The robot needs a soft lip all round its skirt that works a contact strip when it touches something. This is the last resort after the other sensors, at creeping speed.

The strip is stuck to the skirt at 84 mm above the floor. It stands out 4.5 mm and is 2.8 mm high. At that height the skirt measures 568 × 638 mm. Its outline is a superellipse, widest 20 mm behind the middle, with exponent 10 in front and 4.2 behind, and its width draws in by 8 % toward the nose. The skirt's wall leans out slightly toward the floor.

A flat wall pushing anywhere should close the strip with less than 80 N. The lip may stand out 8 mm at most, or the machine gets too wide. It will be scuffed, wetted with detergent and exposed to some ozone. One a machine, 2,000 a year.

A solid lip would spread a push into the skirt, so I make it hollow, with the strip inside. The section is 7 mm high and stands out 6 mm. At the crest is a rib about 1.5 mm thick that lies on the strip and hands the push straight to it. The flanks above and below are only about 0.85 mm thick halfway out, so they bulge and carry little. I estimate 65 N from a flat wall for 0.5 mm of travel, which has to be tested.

The two feet are about 1.1 mm thick and are bonded to the skirt. The lower one is 0.2 mm shorter, to suit the leaning wall.

EPDM stands the ozone and the detergent. The lip is one closed ring, compression moulded to the skirt's outline and parted at its crest. It has no joint to peel open, and it is stretched over the strip when it is fitted.

The part in CadQuery (millimetres):

```python
"""Bumper. A soft hollow lip. Its rib hands a push to the switch strip; 65 N from a flat wall press that in by 0.5 mm."""

import math
import cadquery as cq

BOND = 0.15
FLARE = [(70, 284.5, -319.5, 319.5, 20, 10, 4.2, 0.08), (87, 284, -319, 319, 20, 10, 4.2, 0.08), (94, 283, -316, 318.5, 20, 9.6, 4.2, 0.08),
         (101, 282, -308.5, 318, 20, 8.2, 4.2, 0.08), (108, 279, -300.5, 317.5, 20, 6.2, 4.2, 0.07), (113, 271, -295, 317, 20, 4.7, 4.2, 0.04),
         (117, 260, -291, 316.6, 20, 3.5, 4.2, 0.01), (123, 255.5, -289, 316.3, 20, 3.1, 4.2, 0)]
LIP_Z, LIP_H, LIP_OUT = 84, 7, 6  # rubber bumper
EDGE = (4.5, 2.8)
LIP_OUTSIDE = [(LIP_OUT, 0), (5.7, 2), (4.6, 3.2), (3, LIP_H / 2), (BOND - 0.1, 3.1)]
LIP_INSIDE = [(BOND - 0.1, 2), (3, 2.65), (4.15, 2.4), (4.9, 1.7), (EDGE[0] + 0.02, 0.8)]  # thin flanks, and a rib that lies on the strip


def between(rows, at):
    """The row at a place, on curves through the given rows that never overshoot them."""
    keys = [r[0] for r in rows]
    rates = [[(v - u) / (q - p) for u, v in zip(a, b)] for a, b, p, q in zip(rows, rows[1:], keys, keys[1:])]
    slopes = [rates[0], *([2 * p * q / (p + q) if p * q > 0 else 0 for p, q in zip(a, b)] for a, b in zip(rates, rates[1:])), rates[-1]]
    k = min(max(sum(key <= at for key in keys) - 1, 0), len(rows) - 2)
    h = keys[k + 1] - keys[k]
    t = (at - keys[k]) / h
    return [(1 + 2 * t) * (1 - t) ** 2 * a + t * (1 - t) ** 2 * h * p + t * t * (3 - 2 * t) * b + t * t * (t - 1) * h * q
            for a, b, p, q in zip(rows[k], rows[k + 1], slopes[k], slopes[k + 1])]


def plan_point(row, angle, inset=0.0):
    """A point of a plan section; angle 0 is the rear, 180 the front."""
    z, half, front, rear, wide, n_front, n_rear, taper = row

    def on(a):
        s, c = math.sin(math.radians(a)), math.cos(math.radians(a))
        n = n_rear if c > 0 else n_front
        r = (abs(s) ** n + abs(c) ** n) ** (-1 / n)
        return cq.Vector(half * r * s * (1 - taper * max(-r * c, 0) ** 1.4), wide + r * c * (rear - wide if c > 0 else wide - front), z)

    way = (on(angle + 1) - on(angle - 1)).normalized()
    return on(angle) + cq.Vector(way.y, -way.x, 0) * inset


def loop(point_at, count=40):
    return cq.Edge.makeSpline([point_at(-360 * k / count) for k in range(count)], periodic=True, parameters=list(range(count + 1)))


def plan(row, inset=0.0):
    return loop(lambda angle: plan_point(row, angle, inset))


row = between(FLARE, LIP_Z)
upper = LIP_OUTSIDE + LIP_INSIDE
section = upper + [(out + 0.2 * (out < BOND), -up) for out, up in upper[:0:-1]]  # the skirt leans, so the lower foot is shorter
rings = [plan([LIP_Z + up, *row[1:]], -out) for out, up in section]
faces = [cq.Face.makeRuledSurface(a, b) for a, b in zip(rings, rings[1:] + rings[:1])]
lip = cq.Solid.makeSolid(cq.Shell.makeShell(faces)).fix()

result = cq.Workplane(obj=lip)
```
